A small survey boat needs something under its starboard deck wing to catch it when it heels. Please design that float; we need 300 a year.

Datum: x to port, y aft, z up from the ground line, so this part lies at negative x. The wing's flat underside is at z = 182.8. Its edge runs from about x = -305 at y = 156 to -352 at y = 228 and -370 at y = 408, then cuts in to about -344 at y = 452. A rubber rub rail grips that edge and covers the outer 11 mm of the underside, down to z = 178. The hull's side is at x = -231; leave water room between.

The boat floats upright with the waterline at z = 100 to 120. The float should barely drag then, and push up harder as the boat leans. Foam is poured in to fill it. It gets knocked against banks.

Upright, the float should only skim the water, so its keel is at about z = 110. From there the bottom rises outward at 39 degrees, and more of it goes under as the boat leans.

It is an open-topped ASA shell with a 2.2 mm wall, vacuum formed over a raised tool. Tough sheet suits the knocks, and the open top takes the foam. The inner face is almost plumb, at 3 degrees, and stands 51 mm from the hull's side so that water can pass. The outer faces flare by 10 to 12 degrees. All of them lean the right way to leave the tool.

In plan it runs from y = 174 to 452 and out to about x = -350, inside the wing's edge. A lip 4 mm wide round the top gives the adhesive a flat land under the wing. Its front outer side, from the tip to about y = 240, is trimmed to 1 mm wide. At 4 mm it would come within 8.7 mm of the wing's edge near the tip, where the rail takes 11 mm, so they would overlap by 2.3 mm. At 1 mm it clears the rail by 0.7 mm and, with the wall, leaves 3.2 mm to bond.

The model, in FreeCAD:

```python
"""Starboard float."""

import math
import FreeCAD as App
import Part
from FreeCAD import Vector

WALL = 2.2
RAIL_Z = 185
FLOAT_PLAN = [(294, 156, 7.5), (338, 246, 40), (350, 402, 30), (310, 452, 14), (282, 452, 10), (282, 245, 120)]
FLOAT_DRAFT = (10, 12, 12, 12, 3, 3)  # each side's, in degrees
FLOAT_KEEL, FLOAT_DEADRISE = (288, 108), 39
FLOAT_LIP = (1, 4, 4, 4, 4, 4)  # each side's width; the first is trimmed to clear the rub rail


def tan(degrees):
    return math.tan(math.radians(degrees))


def outline(plan, z, inset, wall, least=10.0):
    """Lines and tangent arcs round a plan at height z, whose sides are set in by inset, and by wall more (one number a side)."""
    count = len(plan)
    points = [Vector(x, y, z) for x, y, _ in plan]
    ways = [(points[(k + 1) % count] - points[k]).normalize() for k in range(count)]
    arcs = []
    for k, (point, (_, _, radius)) in enumerate(zip(points, plan)):
        before, after = ways[k - 1], ways[k]
        sine = before.cross(after).z
        corner = point + (after * (inset[k - 1] + wall[k - 1]) - before * (inset[k] + wall[k])) * (1 / sine)
        radius = max(radius - (inset[k - 1] + inset[k]) / 2, min(radius, least)) - (wall[k - 1] + wall[k]) / 2
        half = math.atan2(sine, before.dot(after)) / 2
        crown = corner + (after - before).normalize() * (radius * (1 / math.cos(half) - 1))
        reach = radius * math.tan(half)
        arcs.append((corner - before * reach, crown, corner + after * reach))
    edges = []
    for k, arc in enumerate(arcs):
        edges.append(Part.Arc(*arc).toShape())
        edges.append(Part.LineSegment(arc[2], arcs[(k + 1) % count][0]).toShape())
    return Part.Wire(edges)


FLOAT_TOP = RAIL_Z - WALL


def float_form(wall):
    """The port float: a plumb inner face, a flared outer one and a bottom with deadrise.
    With wall it is the room under a skin that thick."""
    depth = FLOAT_TOP - FLOAT_KEEL[1] + 8
    slopes = [tan(1) * f for f in FLOAT_DRAFT]
    wires = []
    for down, rise in ((0, -1) if wall else (1, 0), (depth, -wall)):
        inset = [down * slope for slope in slopes]
        more = [wall * math.hypot(1, slope) + rise * slope for slope in slopes]
        wires.append(outline(FLOAT_PLAN, FLOAT_TOP - down - rise, inset, more))
    form = Part.makeLoft(wires, True, True)

    # cut away all that lies below the sloping bottom
    tilt = App.Rotation(Vector(0, 1, 0), -FLOAT_DEADRISE)
    keel = Vector(FLOAT_KEEL[0], 0, FLOAT_KEEL[1])
    bottom = App.Placement(keel + tilt.multVec(Vector(0, 0, wall)), tilt)
    below = Part.makeBox(200, 400, 100, Vector(-50, 100, -100))
    form = form.cut(below.transformed(bottom.toMatrix()))

    to_bottom = bottom.inverse()
    edges = [e for e in form.Edges if all(abs(to_bottom.multVec(v.Point).z) < 0.01 for v in e.Vertexes)]
    return form.makeFillet(3.5 - wall, edges)


def make_port_float():
    rim = outline(FLOAT_PLAN, FLOAT_TOP - WALL, [-width for width in FLOAT_LIP], [0] * len(FLOAT_PLAN))
    lip = Part.Face(rim).extrude(Vector(0, 0, WALL))
    return float_form(0).fuse(lip).cut(float_form(WALL))


result = make_port_float().mirror(Vector(0, 0, 0), Vector(1, 0, 0))
Part.show(result)
```
